- Datum: centre of the lower working face, z up.
- Slits sheet of 0.8 to 2 mm along x at y = 0 and raises a hood towards +y, at least 70 long and 5 high, inside an 88.9 mm circle. The male die is cut to match.
- The previous louver, the same shape, stands with its slit at y = −20.
- Holder: slot 50.00 wide along x, floor at z = 25, mouth at z = 8, in a 109.97 mm round guide.
- A 12 mm turret key passes at either end of the slot and needs room down to 50 mm from the axis.
- From the slot floor: an 8 m6 dowel on the axis, standing 8 mm out; M8 screws at x ±36, y −3 and 15, reaching z = 16.
- Load: 157 kN down, rarely 294 kN; 10 kN towards −y at z = 1.
- The edge must stand regrinding. 300 a year plus spares.

A slitting edge that will be reground calls for through-hard tool steel, so this is D2: milled and tapped soft, hardened, ground, then the cavity sunk by spark and polished.

The cavity is 6 mm deep at a flat wall on y = 0, which cuts. Its roof falls on R15 and runs into the face through R2, so the back and ends bend the sheet without cutting it. The mouth is 82 mm long. Regrinding the face eats into the R2, so it must be blended back and polished each time; 1 mm in all can go before the cavity is down to the 5 mm hood.

Outside the edge I leave a 3.5 mm land, then slope away at 45°. At the cavity's root the lip is 9.5 mm thick, and 10 kN with a 5 mm lever gives 42 MPa. The slope clears the previous louver by 3 mm, and the 8 mm nose lifts the base 2 mm above it.

The base is 49.98 mm wide to locate in the slot. Its ends lie on 109.6 mm, inside the guide, with 12.2 mm notches for the key. The dowel hole is ground to 8.05 mm so that it slips on. Screw holes stop at z = 9, above the cavity.

The part in FreeCAD (millimetres):

```python
"""Louver insert."""

import math

import FreeCAD as App
import Part
from FreeCAD import Vector

TAP_DRILL = {5: 4.2, 8: 6.8, 10: 8.5}
STATION_BORE = 110
TURRET_KEY = 12
KEY_FLOOR = 50
KEY_ROOT_R = 0.5
SLOT_W = 50
SLOT_DEPTH = 17
EDGE = 0.5
INSERT_W, INSERT_D = SLOT_W - 0.02, STATION_BORE - 0.4
NOTCH_W = TURRET_KEY + 0.2  # lets the turret key pass to the holder's keyway
NOSE_L, NOSE_H, NOSE_SLANT = 96, 8, 45  # the slant clears the louver made before
LAND = 3.5  # from the cutting edge to the slant
SLANT_ROOT_R, END_ROOT_R = 3, 1
BASE_ROUND, ROUND_FROM, ROUND_TO, ROUND_RUN_OUT = 2, -32, 8, 16  # lead-in on the base's ends: radius, two angles, length
INSERT_H = NOSE_H + SLOT_DEPTH
SLANT_ROOT_Y = -LAND - NOSE_H * math.tan(math.radians(NOSE_SLANT))
LOUVER_L, LOUVER_W = 80, 12  # inside the D station's 88.9 circle
LOUVER_H, CAVITY_ROOT_R = 6, 0.5  # depth of the cavity
HOOD_R = (LOUVER_W**2 + LOUVER_H**2) / (2 * LOUVER_H)
BEND_R = 2  # the sheet, up to 2 thick, bends over the cavity's back and ends
INSERT_SCREW = 8
INSERT_SCREWS = [(x, LOUVER_W / 2 + y) for x in (-36, 36) for y in (-9, 9)]  # over the nose
INSERT_TAPPED, INSERT_DRILLED = 14, 16
DOWEL_SLIP_D, DOWEL_SLIP_DEPTH = 8.05, 10  # ground; the slot locates the blade, the dowel keeps its ends inside the guide

ORIGIN, X, Z = Vector(0, 0, 0), Vector(1, 0, 0), Vector(0, 0, 1)

straight = LOUVER_L / 2 - LOUVER_W
hood_centre = Vector(straight, 0, LOUVER_H - HOOD_R)
bend_centre = Vector(straight, math.sqrt(LOUVER_W**2 + 2 * LOUVER_H * BEND_R), BEND_R)
lean = (bend_centre - hood_centre).normalize()
halfway = (Z + lean).normalize()
blend = hood_centre + lean * HOOD_R  # where the hood meets the bend

# its flat wall, on the tool's centre line, is the cutting edge
hood_top = Vector(straight, 0, LOUVER_H)
bend_end = bend_centre - Z * BEND_R
hood = Part.Arc(hood_top, hood_centre + halfway * HOOD_R, blend).toShape()
bend = Part.Arc(blend, bend_centre - halfway * BEND_R, bend_end).toShape()
outline = Part.makePolygon([
    bend_end,
    bend_centre + Vector(0, BEND_R, -BEND_R),
    bend_centre + Vector(0, BEND_R, -2 * BEND_R),
    Vector(straight, 0, -BEND_R),
    hood_top,
])
section = Part.Face(Part.Wire([hood, bend] + outline.Edges))
cavity_end = section.revolve(Vector(straight, 0, 0), Vector(0, 0, -1), 90)
cavity = section.extrude(Vector(-2 * straight, 0, 0))
cavity = cavity.fuse([cavity_end, cavity_end.mirror(ORIGIN, X)]).removeSplitter()
root_edges = [
    e for e in cavity.Edges
    if not e.Degenerated and abs(e.CenterOfMass.y) < 1e-5 and e.CenterOfMass.z > -CAVITY_ROOT_R
]
cavity = cavity.makeFillet(CAVITY_ROOT_R, root_edges)

# rounds the ends of the base, and runs out before the nose
rim = Part.makeCircle(INSERT_D / 2, Vector(0, 0, NOSE_H), Z, ROUND_FROM, ROUND_TO)
rim_end = rim.valueAt(rim.LastParameter)
run_out = Part.makeLine(rim_end, rim_end + rim.tangentAt(rim.LastParameter) * ROUND_RUN_OUT)
round_centre = Vector(INSERT_D / 2 - BASE_ROUND, 0, NOSE_H + BASE_ROUND)
round_top = round_centre + Vector(BASE_ROUND, 0, 0)
round_bottom = round_centre - Vector(0, 0, BASE_ROUND)
round_arc = Part.Arc(round_top, round_centre + Vector(1, 0, -1).normalize() * BASE_ROUND, round_bottom).toShape()
outline = Part.makePolygon([
    round_bottom,
    round_centre + Vector(0, 0, -2 * BASE_ROUND),
    round_centre + Vector(2 * BASE_ROUND, 0, -2 * BASE_ROUND),
    round_centre + Vector(2 * BASE_ROUND, 0, 0),
    round_top,
])
profile = Part.Wire([round_arc] + outline.Edges)
profile.rotate(ORIGIN, Z, ROUND_FROM)
lead_in = Part.Wire([rim, run_out]).makePipeShell([profile], True, False)

r, y = INSERT_D / 2, INSERT_W / 2
x = math.sqrt(r**2 - y**2)
base = Part.Wire([
    Part.Arc(Vector(x, -y, 0), Vector(r, 0, 0), Vector(x, y, 0)).toShape(),
    Part.makeLine(Vector(x, y, 0), Vector(-x, y, 0)),
    Part.Arc(Vector(-x, y, 0), Vector(-r, 0, 0), Vector(-x, -y, 0)).toShape(),
    Part.makeLine(Vector(-x, -y, 0), Vector(x, -y, 0)),
])
louver_insert = Part.Face(base).extrude(Vector(0, 0, INSERT_H))
top_edges = [e for e in louver_insert.Edges if e.CenterOfMass.z > INSERT_H - 1e-5]
louver_insert = louver_insert.makeChamfer(EDGE, top_edges)

# slanted side of the nose
side = Part.Face(Part.makePolygon([
    Vector(-INSERT_D, -LAND, 0),
    Vector(-INSERT_D, SLANT_ROOT_Y, NOSE_H),
    Vector(-INSERT_D, -SLOT_W, NOSE_H),
    Vector(-INSERT_D, -SLOT_W, 0),
    Vector(-INSERT_D, -LAND, 0),
])).extrude(Vector(2 * INSERT_D, 0, 0))
slant_root = Vector(0, SLANT_ROOT_Y, NOSE_H)
side = side.makeFillet(SLANT_ROOT_R, [e for e in side.Edges if (e.CenterOfMass - slant_root).Length < 1e-5])
louver_insert = louver_insert.cut(side).removeSplitter()

# ends of the nose
nose_end = Part.makeBox(NOSE_L, 2 * SLOT_W, 2 * NOSE_H, Vector(NOSE_L / 2, -SLOT_W, -NOSE_H))
nose_end = nose_end.makeFillet(END_ROOT_R, [e for e in nose_end.Edges if abs(e.CenterOfMass.y) < 1e-5])
louver_insert = louver_insert.cut([nose_end, nose_end.mirror(ORIGIN, X)]).removeSplitter()

louver_insert = louver_insert.cut([lead_in, lead_in.mirror(ORIGIN, X)]).removeSplitter()

# two of the holder's keyways run on through the base
notch = Part.makeBox(NOTCH_W, NOTCH_W, INSERT_H, Vector(KEY_FLOOR, -NOTCH_W / 2, 0))
notch = notch.makeFillet(KEY_ROOT_R, [e for e in notch.Edges if abs(e.CenterOfMass.z - INSERT_H / 2) < 1e-5])
louver_insert = louver_insert.cut([notch, notch.mirror(ORIGIN, X)]).removeSplitter()

louver_insert = louver_insert.cut(cavity)

down = Vector(0, 0, -1)
holes = [Part.makeCylinder(DOWEL_SLIP_D / 2, DOWEL_SLIP_DEPTH, Vector(0, 0, INSERT_H), down)]
for x, y in INSERT_SCREWS:
    top = Vector(x, y, INSERT_H)
    drilled = Part.makeCylinder(TAP_DRILL[INSERT_SCREW] / 2, INSERT_DRILLED, top, down)
    tapped = Part.makeCylinder(INSERT_SCREW / 2, INSERT_TAPPED, top, down)
    holes.append(drilled.fuse(tapped))
louver_insert = louver_insert.cut(holes).removeSplitter()

result = louver_insert
Part.show(result)
```
